Design the ring-shaped top half of a bench spectrophotometer's case, which joins the lower half to a control deck and shows no screws. In mm from the case's middle and the table, it meets the 500 x 460 lower half at z 69, over a lip 2.2 high and set in 1.7, where 3.9 mm screws rise 13 mm out of towers that end at z 131 under (±140,-190) and z 184 under (±221,150). The deck, 423 x 392 from y -179 to 214 and 2.5 thick at its edge, follows a radius of 1,234 with its top at z 208 and passes on 6 N from the user's hand; a rear panel at y 225 must show over 386 mm up to z 99, a 38 x 20 badge faces forward, and the yearly need is 3,000.

The loads are a few newtons, so the shape follows from the joints with deck and lower half. I mould it in PC-ABS V0, with walls of about 4 mm.

The deck lies on a ledge 6.4 mm wide, 2.5 mm below the rim. That equals the deck's edge, so the surfaces are flush, and the ledge gives an adhesive joint all round without screws.

At the seam the outer 1.4 mm of the wall reaches down 2.5 mm over the lower half's lip. This locates the halves and covers the joint. Four bosses, 7.8 mm across at their ends, hang from the shoulder to the towers. Their 3.3 mm holes take the screws' 13 mm from below. The two front holes are 15 mm deep and end at z 146, which leaves about 3 mm of the sloping shoulder over them and 2 mm beyond the screws' tips. At 18 mm they would leave only about 1.2 mm of wall, which can show as a mark outside. The two rear holes are 18 mm deep and have about 3.5 mm over them, as more plastic there could sink.

The rear opening runs out through the lower rim, so the mould's core forms it and no slide is needed. The walls lean inward up to a crease, at z 116 in front and z 195 behind. A flat on the front shoulder seats the badge.

The part in CadQuery (millimetres):

```python
"""Upper shell."""

import math
import cadquery as cq

SEAM = (250, -230, 230, 620, 2800, 30, 14)
CREASE = (241, -227, 227.5, 620, 2800, 30, 12)
DECK = (212, -179, 214, 900, 2900, 35, 8)
WIDEST_Y = 230
WALL, TOP_WALL, SKIN = 3, 4, 2.5  # lower shell, upper shell, other mouldings
SEAM_Z = 69
LIP = 2.5
ARC_R, APEX_Y, APEX_Z = 1230, 150, 204  # levels are measured from this arc; the deck's top lies FRAME above it
ARC_CENTRE = (0, APEX_Y, APEX_Z - ARC_R)
FRAME = 4
LEDGE, DECK_GATE_X = 6.5, 30
BADGE_Y = -204
TOWERS = [(x * s, y, z) for x, y, z in ((140, -190, 128), (221, 150, 181)) for s in (-1, 1)]
REAR_WINDOW = (195, 19, 99)  # half width, sill, head


def arc_z(y, level=0):
    return ARC_CENTRE[2] + math.sqrt((ARC_R + level) ** 2 - (y - APEX_Y) ** 2)


def shoulder_z(y, u):
    """Height of the shoulder, which rolls from the crease (u = 0) to the deck (u = 1)."""
    return arc_z(y, FRAME) - (22 - 0.05 * y) * (1 - u) ** 2


def badge_place():
    u = (BADGE_Y - CREASE[1]) / (DECK[1] - CREASE[1])
    rise = shoulder_z(BADGE_Y + 0.1, u + 0.1 / (DECK[1] - CREASE[1])) - shoulder_z(BADGE_Y, u)
    tilt = math.degrees(math.atan2(rise, 0.1))
    return cq.Location((0, BADGE_Y, shoulder_z(BADGE_Y, u)), (1, 0, 0), tilt) * cq.Location((0, 0, -0.7))


def plan(outline, inset=0):
    half, front, rear, bow, flank, r_front, r_rear = outline
    sketch = (
        cq.Sketch()
        .push([(0, rear - inset - 300)])
        .rect(600, 600)
        .push([(0, front + bow)])
        .circle(bow - inset, mode="i")
    )
    for side in (-1, 1):
        place = cq.Location((side * (half - flank), WIDEST_Y, 0), (0, 0, 1), 90)
        sketch = sketch.push([place]).circle(flank - inset, mode="i")
    sketch = sketch.reset().vertices("<Y").fillet(r_front - inset)
    sketch = sketch.reset().vertices(">Y").fillet(max(r_rear - inset, 2))
    return next(iter(sketch))


def pins(points, d, h, draft):
    """Round bosses or holes, d across at the foot and h(z) high; they narrow toward the top, or widen if the draft is negative."""
    return cq.Workplane(
        obj=cq.Compound.makeCompound(
            [
                cq.Solid.makeCone(d / 2, d / 2 - h(z) * math.tan(math.radians(draft)), h(z), cq.Vector(x, y, z))
                for x, y, z in points
            ]
        )
    )


def edges_round(outline):
    """The edges of an outline, in order round it."""

    def bearing(edge):
        middle = edge.positionAt(0.5)
        return math.atan2(middle.y + 100, middle.x)

    return sorted(outline.Edges(), key=bearing)


def ring(outline, inset, height):
    """An outline lifted to height(y)."""
    edges = []
    for edge in edges_round(plan(outline, inset)):
        points = [edge.positionAt(k / 8) for k in range(9)]
        points = points if points[0].cross(points[1]).z > 0 else points[::-1]
        lifted = [cq.Vector(p.x, p.y, height(p.y)) for p in points]
        edges.append(cq.Edge.makeSpline(lifted, parameters=list(range(9))))
    return cq.Wire.assembleEdges(edges)


def shoulder(depth):
    """Rings of the shoulder's surface, at a depth under the skin."""
    return [
        ring(
            [c + (d - c) * u for c, d in zip(CREASE, DECK)],
            depth * inward,
            lambda y: shoulder_z(y, u) - depth * down,
        )
        for u, inward, down in ((0, 1, 0.5), (1 / 3, 0.6, 0.85), (2 / 3, 0.2, 1), (1, -0.8, 1))
    ]


def rolled(rings):
    """The smooth faces through the rings, without end caps."""
    return [face for face in cq.Solid.makeLoft(rings).Faces() if len(face.Edges()) == 4]


def bands(*rings):
    return [
        cq.Face.makeRuledSurface(a, b)
        for pair in zip(rings, rings[1:])
        for a, b in zip(*map(edges_round, pair))
    ]


def closed(faces):
    return cq.Workplane(obj=cq.Solid.makeSolid(cq.Shell.makeShell(faces)).fix())


def dome():
    """The room under the upper shell, out to the middle of its wall."""
    foot, roll = ring(SEAM, 0.8, lambda y: SEAM_Z), shoulder(WALL / 2)
    rim = [ring(DECK, inset, lambda y: arc_z(y, FRAME - 1.5 * SKIN)) for inset in (-1.1, LEDGE + 2)]
    plug = ring(DECK, 25, lambda y: 140)
    return closed(
        [
            cq.Face.makeFromWires(foot),
            *bands(foot, ring(SEAM, 1.4, lambda y: SEAM_Z + 5), roll[0]),
            *rolled(roll),
            *bands(roll[-1], *rim, plug),
            cq.Face.makeFromWires(plug),
        ]
    )


outer, inner = shoulder(0), shoulder(TOP_WALL)
seam = [
    ring(SEAM, inset, lambda y: SEAM_Z + z)
    for inset, z in ((0, 0), (1.4, 0), (1.5, LIP), (TOP_WALL - 0.1, LIP))
]
ledge = [
    ring(DECK, inset, lambda y: arc_z(y, FRAME - k * SKIN))
    for inset, k in ((0.1, 1), (LEDGE, 1), (LEDGE, 2), (-3, 2))
]

bosses = pins([(x, y, z + WALL) for x, y, z in TOWERS], 7.8, lambda z: APEX_Z + 5 - z, -0.5).intersect(dome())
holes = pins(TOWERS, 3.3, lambda z: 18 if z == TOWERS[0][2] else 21, 0.25)  # the front two end lower, under the slope

rear_window = (
    cq.Workplane("XY", origin=(0, 229, SEAM_Z - 3))
    .rect(2 * REAR_WINDOW[0], 22)
    .extrude(REAR_WINDOW[2] - SEAM_Z + 3, taper=3)
)

# room for the stub of the deck's gate
gate_z = arc_z(DECK[2], FRAME - SKIN - 0.2)
gate_h = 220 - gate_z
gate_flare = 2 * gate_h * math.tan(math.radians(1))
gate = (
    cq.Workplane("XY", origin=(DECK_GATE_X, DECK[2], gate_z))
    .rect(14, 1.2)
    .workplane(offset=gate_h)
    .rect(14 + gate_flare, 1.2 + gate_flare)
    .loft(ruled=True)
)

# the oval flat round the badge
badge = cq.Workplane(cq.Plane(badge_place())).rect(120, 50).extrude(5)

result = (
    closed(
        [
            *bands(outer[0], *seam, inner[0]),
            *rolled(outer),
            *rolled(inner),
            *bands(outer[-1], *ledge, inner[-1]),
        ]
    )
    .union(bosses)
    .cut(holes)
    .cut(rear_window)
    .cut(gate)
    .cut(badge)
)
```
